A cross wall for a long, tapered box arm on a rock breaker. It keeps the box square when the arm is swung sideways and twists.

- The side plates' inner faces are 204 mm apart.
- The other two walls are 315 apart at 1508 mm from the arm's upper pin. Toward that pin they open by 0.18 mm per mm.
- One of those two walls is fitted last and shuts the box, so nothing inside can be welded to it.
- Long weld seams run along the box's corners.
- Air and water must be able to pass, since the box vents and drains at its lower end.
- The wall carries none of the arm's main bending.
- 30 a year.

Holding a shape takes little plate, so 8 mm S355 is enough, laser cut to 204 x 315. The box tapers, and I size the wall for the narrower of its two faces. It then slides in square-edged, with about 1.4 mm of gap in all at the other face, which the weld fills.

Three edges are welded, to the two sides and the fixed wall. The fourth only meets the closing plate.

All four corners are clipped by 20 mm. Full corners would sit on the long seams, and they would cut the box into closed cells that could neither breathe nor drain.

The model, in build123d:

```python
"""Lower dipper wall."""

import math
from build123d import *

DIPPER_L = 2500
DIAPHRAGM_T = 8
DIPPER_IN = 102
NOSE_D = 130
NOSE_HALF = 52
NOSE_X = DIPPER_L - math.sqrt(NOSE_D**2 / 4 - NOSE_HALF**2)
HEEL = (-480, 300, 0)
DIPPER_BACK = [(NOSE_X, NOSE_HALF, 0), (2155, -60, 200), (-75, -120, 600), (-325, 310, 120), HEEL]
DIPPER_FACE = [HEEL, (-30, 45, 150), (NOSE_X, -NOSE_HALF, 0)]
DIPPER_WALLS = (450, 1500)


def toward(angle):
    return Vector(math.cos(math.radians(angle)), math.sin(math.radians(angle)))


def heading(a, b):
    return math.degrees(math.atan2(b[1] - a[1], b[0] - a[0]))


def tangent(a, b, off=0):
    """Start, end and heading of a belt's run from circle a to circle b, moved outward by off."""
    angle = heading(a, b) + math.degrees(math.asin((a[2] - b[2]) / math.dist(a[:2], b[:2])))
    out = toward(angle - 90)
    return Vector(a[:2]) + out * (a[2] + off), Vector(b[:2]) + out * (b[2] + off), angle


def diaphragm(width, height, thickness=DIAPHRAGM_T):
    """A cross wall; its clipped corners clear the long seams and let the box breathe."""
    with BuildPart() as wall:
        with BuildSketch() as plan:
            Rectangle(width, height)
            chamfer(plan.vertices(), 20)
        extrude(amount=thickness)
    return wall.part


def dipper_span(x):
    """The inside of the dipper's face and back at a cross wall."""
    edges = [tangent(*DIPPER_FACE[1:]), tangent(*DIPPER_BACK[1:3])]
    return [start.Y + (at - start.X) * math.tan(math.radians(angle)) for (start, _, angle), at in zip(edges, (x + DIAPHRAGM_T,) * 2)]


low, high = dipper_span(DIPPER_WALLS[1])

result = diaphragm(2 * DIPPER_IN, high - low)
```
